The plastic cover over a robot's elbow has three screws with nothing solid behind them, because a thick hose sweeps across the casting there. Your part gives those screws something to hold in.

Datum is the elbow axis; coordinates are in millimetres across the arm, then along it. The cover's M6 screws are at (115, -49), (-15, 124) and (-100, -75). Supports can stand in only two places without fouling the hose: (115, -49) and (-48, -120). There we fit M6 threaded spacers, 150 mm tall, and your part lies on them. The cover's inner face rests on it round the three screws, and stands about 17 mm clear of it at (-48, -120). Keep everything else within 10 mm below the spacers' tops, because the hose passes underneath.

It carries the cover and a 100 N push at any screw. The cover comes off for service. Indoors; six a year.

The job is to bridge from two supports to three screws in a thin layer, so I cut a flat four-sided plate from 4.76 mm S235. Its edge runs 6.5 mm outside the hole centres.

At (115, -49) a cover screw and a spacer share one place. A 6.6 mm clearance hole there lets the screw pass through into the spacer. The second spacer has a clearance hole as well. The other two cover screws get M6 threads cut straight into the plate, nearly five turns each, which is enough for a cover and needs no nuts below.

The farthest screw overhangs the line between the supports by 210 mm. A 100 N push there gives about 34 MPa across the 80 mm hole in the plate's middle. It also tips the plate about the spacers with 21 N·m. The front screw clamps through the plastic cover, so I let the second spacer hold that alone: about 125 MPa in the 45 mm of plate beside it, against 235 MPa at yield, and 3.2 kN on its M6 threads at top and foot. Both must be done up tight. The plate is tumbled to round its edges and zinc plated, with the threads masked.

The part in CadQuery (millimetres):

```python
"""Shell bracket."""

import math
import cadquery as cq

ARM_LENGTH = 1050
THICK_SHEET = 4.76
CLEAR = {3: 3.4, 4: 4.5, 5: 5.5, 6: 6.6, 8: 9, 10: 11, 12: 13.5, 16: 17.5, 20: 22}


def circle_of(count, pcd, centre=(0, 0), start=0):
    turns = [math.radians(start + 360 * k / count) for k in range(count)]
    return [(centre[0] + pcd / 2 * math.cos(t), centre[1] + pcd / 2 * math.sin(t)) for t in turns]


ARM_DISC_POSTS = circle_of(3, 250, (0, ARM_LENGTH), -23)


def shell_bracket_flat():
    """x runs across the arm and y along it, with the elbow axis at y = 1050. The face at z = 0 lies on the spacers."""
    front, top, rear = ARM_DISC_POSTS
    post = (-48, 930)
    return (
        cq.Workplane("XY")
        .polyline([front, top, rear, post]).close()
        .offset2D(6.5)
        .extrude(THICK_SHEET)
        .pushPoints([front, post]).circle(CLEAR[6] / 2).cutBlind(THICK_SHEET)
        .pushPoints([(0, ARM_LENGTH - 10)]).circle(80 / 2).cutBlind(THICK_SHEET)
    )


# M6 threads, at their full diameter
result = (
    shell_bracket_flat()
    .pushPoints(ARM_DISC_POSTS[1:]).circle(6 / 2).cutBlind(THICK_SHEET)
)
```
